500 a year are needed of the part that holds a frameless motor in a robot's elbow joint. Measure z from the seat in the joint's housing, backward. The housing has a 90.5 mm bore in front of that seat and a 76 mm bore behind it. In front, the gear and a plate end at z = -4, clamped to the seat by twelve M3 screws on an 84 mm circle and clocked by a 3 mm dowel on the same circle, midway between two screws; the plate's 68 mm spigot is pressed into the part and reaches z = 2.7. The stator's iron, 68.1 mm in diameter, lies at z = 3 to 17, and its windings, 63 mm clear, end at z = 22. The shaft's rear bearing, 25 x 37 x 7, starts at z = 23 and needs a light axial preload. A brake with a 42 mm bore sits at z = 28 on three M3 screws on a 70 mm circle, one of them in line with the dowel. The motor's wires leave at the side opposite the dowel. The part may run 60 K warmer than at assembly.

The stator must stay tight when warm and lose its heat, so the part is a cup of 6061, turned from bar, with the stator shrunk in. The 68 mm bore gives 0.1 mm of interference. Aluminium outgrows iron by about 68 x 60 x 11e-6 = 0.045 mm at 60 K, so half the grip remains.

A 4 mm flange is clamped between plate and housing. Next to it a short pilot of 75.87 mm centres the cup; it is turned small because the shrink and press fits swell it. Over the iron the outside is relieved to 75.4 mm, so the swelling there touches nothing.

The 5 mm floor carries the brake. Its boss, 42 mm outside, centres the brake and holds the bearing in a 37 mm bore, with 1.5 mm left behind it for a wave spring. An 8 mm notch in wall and floor lets the wires out.

The part in build123d (millimetres):

```python
"""Medium carrier. z runs backward as in the brief, but from the joint's output seam: the seat in the housing is at z = 39."""

from dataclasses import dataclass
from functools import cache
from build123d import *

PITCH = {2.5: 0.45, 3: 0.5, 4: 0.7, 5: 0.8, 6: 1, 8: 1.25}
TAP_DRILL = {2.5: 2.05, 3: 2.5, 4: 3.3, 5: 4.2, 6: 5, 8: 6.8}
CLEARANCE = {2.5: 2.9, 3: 3.4, 4: 4.5, 5: 5.5, 6: 6.6, 8: 9}
PILOT = 0.05
RELIEF = 0.6
PILOT_SWELL = 0.08
EDGE = 0.5
RAMP = 1
BAND_T = 2.5
GEAR_FACE = 3
FLANGE_BACK = -5
BRAKE_ANGLES = (90, 210, 330)
STANDOFF, CAP_POST, BOARD_T = 15, 25, 1.6
RING_T = 5
RING_GAP = 1.4
OUTPUT_RING_SET, MOTOR_RING_SET = 1, 0.3  # travel each way: with the board on, each ring is slid onto a 0.5 mm gauge on its head and locked
SEAL_W = 4
SPRING_ROOM = 1.5
LEAD_NOTCH = 8
CLOCK_ANGLE = 90
BRIDGE_SCREW = (16, -37.7)
FET_T = 1
GAP_PAD = (36, 7, 1)


@dataclass(frozen=True)
class Core:
    """Shaft, brake, encoders and board, shared by the joints of one family"""
    name: str
    tube: float
    bore: float  # of the motor shaft
    steady: tuple  # bearing that centres the tube in the motor's code ring
    nose: float
    nose_seal: tuple  # outside, width
    front: tuple  # bearing: bore, outside, width
    rear: tuple
    rotor_seat: float
    flats: float
    circle: float  # of the brake screws and standoffs
    screw: float
    magnet: float  # height of the brake's magnet body
    board: float
    board_pins: tuple  # angles
    waves: int  # of the bearings' spring

    def __post_init__(self):
        vars(self).update(tail=self.rear[0] - 1, wave_circle=self.nose + 5, seal=self.front[1] + 1,
                          brake=self.circle + 5.5, board_flat=self.board / 2 - 4, nose_seal_at=GEAR_FACE - self.nose_seal[1])


@dataclass(frozen=True)
class Size:
    """One size of joint. z runs from its output seam toward the cap, x along its side branch."""
    name: str
    d: float
    rise: float  # seam to the branch's axis
    reach: float  # axis to the branch's seam
    cap_offset: float  # of the cap's 45 degree parting above the crossing of the axes
    top: float  # of the facet, on the axis
    facet: tuple  # from x, to x, half width
    drain: tuple  # of the notch by which a screw well runs out through the facet's edge: angle, length
    wall: float
    spigot: float
    seam_screws: int
    seam_length: int  # of those screws
    pin: tuple  # dowels of the gear: diameter, length
    key: float  # angle of the seam's dowel
    pin_turn: float  # angle of the gear's first dowel
    gear: tuple  # outside, length, width of the outer ring, bolt circle
    spline: tuple  # circular spline: outside, pitch diameter, width, bolt circle
    gear_ring: float  # bore of the O-ring between it and the output flange
    bolt: float
    bolts: int
    bolt_length: float
    plate: float
    motor: tuple  # stator, rotor, length, end winding
    shrink: float  # of the stator; about half is left when the carrier is 60 K warmer
    cup: float
    core: Core
    ratio: int
    bolt_sink: float = 0  # counterbores in the gear's outer ring, which keep its screws' heads behind the turning seal land

    def __post_init__(self):
        gear_end = GEAR_FACE + self.gear[1]
        plate_end = gear_end + self.plate
        shoulder = plate_end + self.plate
        bearing_at = plate_end - 2 - self.core.front[2]
        stator_at = plate_end + 2
        floor = stator_at + self.motor[2] + 1
        back = floor + self.plate + 1
        board_at = back + self.core.magnet + STANDOFF
        vars(self).update(r=self.d / 2, neck=self.d - 2 * BAND_T, bore=self.gear[0] + 0.5, barrel=self.d - 6.4, gear_end=gear_end,
                          plate_end=plate_end, shoulder=shoulder, back_screw=shoulder + 10, barrel_end=shoulder + 14,
                          stator_at=stator_at, iron_at=stator_at + self.motor[3], iron_end=floor - 1 - self.motor[3], floor=floor,
                          back=back, wave_end=GEAR_FACE + self.spline[2] - 1, magnet_end=back + self.core.magnet, board_at=board_at,
                          shaft_end=board_at - RING_GAP - self.core.steady[2] - 0.5 - MOTOR_RING_SET, ring_at=board_at + BOARD_T + RING_GAP,
                          tube_end=board_at + BOARD_T + RING_GAP + RING_T + OUTPUT_RING_SET, seal=self.spigot + 6, gear_pilot=self.spline[0] - 2, seam_ring=self.spigot - 0.5,
                          bearing_at=bearing_at, bearing_end=bearing_at + self.core.front[2], nose_at=bearing_at - SEAL_W - 3,
                          clock_pin=2 * self.plate + 8, bridge_top=board_at - FET_T - GAP_PAD[2],
                          post_end=board_at + BOARD_T + CAP_POST, flange_seat=FLANGE_BACK + self.bolt + 0.5, gear_seat=gear_end - self.gear[2] + self.bolt_sink)


LARGE_CORE = Core("Large", tube=15, bore=18, steady=(15, 21, 4), nose=20, nose_seal=(26, 4), front=(30, 42, 7), rear=(25, 37, 7), rotor_seat=34, flats=22,
                  circle=70, screw=3, magnet=10, board=80, board_pins=(150, 340), waves=4)
LARGE = Size("Large", d=116, rise=77, reach=70, cap_offset=13, top=128, facet=(-54, 33, 50), drain=(70, 25), wall=6, spigot=100, seam_screws=30, seam_length=10, pin=(4, 10), key=294, pin_turn=0,
             gear=(104, 30, 17, 96), spline=(85, 63, 12, 77), gear_ring=66, bolt=4, bolts=12, bolt_length=35, plate=4, motor=(80, 50, 28, 5), shrink=0.1, cup=88, core=LARGE_CORE, ratio=121)
MEDIUM = Size("Medium", d=106, rise=77, reach=61, cap_offset=8, top=122, facet=(-47, 34, 43), drain=(), wall=4, spigot=88, seam_screws=24, seam_length=12, pin=(4, 10), key=292.5, pin_turn=0,
              gear=(90, 28, 16, 84), spline=(70, 51, 11, 62), gear_ring=53, bolt=3, bolts=12, bolt_length=30, plate=4, motor=(68, 44, 24, 5), shrink=0.1, cup=76, core=LARGE_CORE, ratio=121)


def section(points, plane=Plane.XZ):
    """Half section for a revolve, from (diameter, height) corners."""
    with BuildSketch(plane) as sketch:
        with BuildLine():
            Polyline(*[(d / 2, z) for d, z in points], close=True)
        make_face()
    return sketch.sketch


def stepped(start, steps, inside=False, edge=EDGE):
    """Corners of a turned contour from (diameter, up to z) steps, with every standing edge chamfered."""
    way, points = -1 if inside else 1, []
    for k, (d, end) in enumerate(steps):
        first, last = (min(edge, way * (d - steps[n][0]) / 4) if 0 <= n < len(steps) else edge for n in (k - 1, k + 1))
        first, last = (min(c, 0.4 * (end - start)) for c in (first, last))
        points += [(d - 2 * way * first, start), (d, start + first)] if first > 0 else [(d, start)]
        points += [(d, end - last), (d - 2 * way * last, end)] if last > 0 else [(d, end)]
        start = end
    return points


def relieved(start, lands, steps):
    """A stepped contour whose last land runs down a ramp into its relief."""
    d, z = lands[-1]
    return stepped(start, lands)[:-2] + [(d, z), (steps[0][0], z + RAMP)] + stepped(z, steps)[2:]


def turned(contours):
    outside, inside = contours
    return section(outside + inside[::-1])


def circle_of(diameter, z, angles, down=False):
    """Places on a bolt circle; their z points out of the face. A count in place of angles starts half a step from x."""
    angles = [(k + 0.5) * 360 / angles for k in range(angles)] if isinstance(angles, int) else angles
    return [Rot(0, 0, a) * Pos(diameter / 2, 0, z) * Rot(180 * down, 0, 0) for a in angles]


def drill_depth(d, depth):
    return depth + 2 * PITCH[d]


@cache
def tapped(d, depth):
    """A blind tapped hole under z = 0, with its tap drill."""
    core, end = TAP_DRILL[d], drill_depth(d, depth)
    with BuildPart() as hole:
        revolve(section([(0, 0.2), (d, 0.2), (d, -depth), (core, -depth), (core, -end), (0, -end - 0.3 * core)]), Axis.Z)
    return hole.part


def holes(tool, places):
    add([place * tool for place in places], mode=Mode.SUBTRACT)


def clock_place(j, z):
    """The one dowel that lines up housing, carrier, front plate and gear"""
    return circle_of(j.gear[3], z, [CLOCK_ANGLE], down=True)


def carrier_contours(j):
    """A short pilot next to the flange centres it in the housing, after the dowel has entered. Over the stator's iron it is relieved."""
    bore, outer, width = j.core.rear
    seat_end = j.floor + width + SPRING_ROOM
    outside = relieved(j.plate_end, [(j.gear[0], j.shoulder), (j.cup - PILOT - PILOT_SWELL, j.iron_at)], [(j.cup - RELIEF, j.back), (outer + 5, seat_end + 1.5)])
    inside = stepped(j.plate_end, [(j.motor[0], j.iron_end), (j.motor[0] - 5, j.floor), (outer, seat_end), (bore + 4, seat_end + 1.5)], inside=True)
    return outside, inside


def notch_start(j):
    """Centre of the round end of the notch that the motor leads leave by."""
    return j.motor[0] / 2 - 1


def bridge_screws(z):
    return [Pos(side * BRIDGE_SCREW[0], BRIDGE_SCREW[1], z) for side in (-1, 1)]


def carrier_threads(j):
    return circle_of(j.core.circle, j.back, BRAKE_ANGLES) + bridge_screws(j.back) * (j is LARGE)


j = MEDIUM

with BuildPart() as part:
    revolve(turned(carrier_contours(j)), Axis.Z)
    with Locations(*circle_of(j.gear[3], j.shoulder, j.bolts), *clock_place(j, j.plate_end)):
        Hole(CLEARANCE[j.bolt] / 2, j.plate)
    holes(tapped(j.core.screw, 6), carrier_threads(j))
    with BuildSketch(Plane.XY.offset(j.iron_end + 1)):
        SlotCenterPoint((0, -notch_start(j) - 10), (0, -notch_start(j)), LEAD_NOTCH)
    extrude(amount=j.back - j.iron_end, mode=Mode.SUBTRACT)

result = part.part
```
